Design the tube on which a transformer's coil is wound, and in which the core's middle leg is then built up, its sheets pushed in from alternate ends.

- Middle leg: 50 x 90 mm, built from stamped sheets, so its depth varies by a few tenths and its edges are sharp.
- Height: the core leaves 75 mm between its yokes. A 1 mm insulating sheet lies at each end of the coil. The coil must never hold the core's joints open.
- First layer: flat copper wire, 2 x 1.12 mm, wound straight on the tube under tension. It stops 3 mm short of each end.
- Insulation: 2 kV for one minute from wire to core, and at least 4 mm over the surface.
- Every millimetre of wall is lost to copper: the window is 25 mm wide.
- Up to 105 °C, varnished with the coil.
- 2,000 a year.

A moulded bobbin would need a tool, and its walls would eat into a 25 mm window. Pressboard wound and glued needs only a plain mandrel, and it stands 105 °C once varnished.

The bore is 50.5 x 90.5 mm, half a millimetre over the leg, which takes up the scatter of the stack. Its corners have a 0.6 mm radius.

The wall is 1 mm all round. The wire stops 3 mm from the end, so the path over the surface is 3 mm plus the wall's 1 mm, exactly the 4 mm asked even where the tube touches the leg. A thinner wall would miss it. The outer corners come out at 1.6 mm radius, kinder to the flat wire than a sharp edge.

Between the two end sheets there are 73 mm. I make the tube 72.4 mm high, so 0.6 mm of play is left and the core closes first. The 2 kV is to be tested on the varnished coil.

CAD program (CadQuery, mm):

```python
"""Coil former."""

import cadquery as cq

CORE_W = 150
LEG = CORE_W / 6  # outer legs, yokes and the width of a window
TONGUE = 2 * LEG
WINDOW_H = 3 * LEG
STACK = 90
LINER_T = 1
COIL_PLAY = 0.6  # under the upper yoke, so that the E-I joints always close
COIL_H = WINDOW_H - 2 * LINER_T - COIL_PLAY
FORMER_T = 1
BORE = (TONGUE + 0.5, STACK + 0.5, 0.6)  # EI bobbin 150
FORMER = (BORE[0] + 2 * FORMER_T, BORE[1] + 2 * FORMER_T, BORE[2] + FORMER_T)


def rounded(size):
    width, depth, radius = size
    return cq.Workplane("XY").box(width, depth, COIL_H).edges("|Z").fillet(radius)


inside = rounded(BORE)
outside = rounded(FORMER)

result = outside.cut(inside)
```
